- Job: give a machined robot pad a firm seat under a hollow beam, where an M12 bolt passes down through the beam into the pad.
- The beam is 304 stainless square tube, 90 mm high with 4 mm walls. Its welding may bow it by a few tenths of a millimetre.
- The bolt's axis lies 17.5 mm from the beam's side face.
- The pad's top must sit 1 mm below the beam's underside, and touch nothing but these seats.
- Above the beam, the bolt bears on a washer 24 mm across.
- Bolt tension: 25 kN. The beam's walls must not be squeezed.
- Dry hall, wiped damp.
- Three seats to a machine, 120 a year.

Left alone, 25 kN would press the beam's 4 mm walls together. A sleeve right through the beam carries it from washer to pad.

The sleeve is a length of 304 tube, 21.3 × 3.7 mm, sawn and tumbled. Its area is π/4·(21.3² − 13.9²) = 205 mm², so the bolt loads it to 122 MPa, well below yield. The 13.9 mm bore leaves the M12 bolt about 1 mm all round. The tube's outside clears the beam's inner wall by 2.8 mm, so the load enters close to the beam's web.

It is 95 mm long: 90 for the beam, 1 below and 4 above. The 1 mm keeps the pad off a bowed beam. The 4 mm leaves room for a weld under the washer. Being the beam's own alloy, it welds in without trouble.

The part in FreeCAD (millimetres):

```python
"""Pad hanger."""

import FreeCAD as App
import Part
from FreeCAD import Vector

TUBE = 90
HANGER_D = 21.3
HANGER_WALL = 3.7
HANGER_PROUD = (1, 4)

HANGER_L = TUBE + sum(HANGER_PROUD)

outside = Part.makeCylinder(HANGER_D / 2, HANGER_L)
bore = Part.makeCylinder(HANGER_D / 2 - HANGER_WALL, HANGER_L)

result = outside.cut(bore)
Part.show(result)
```
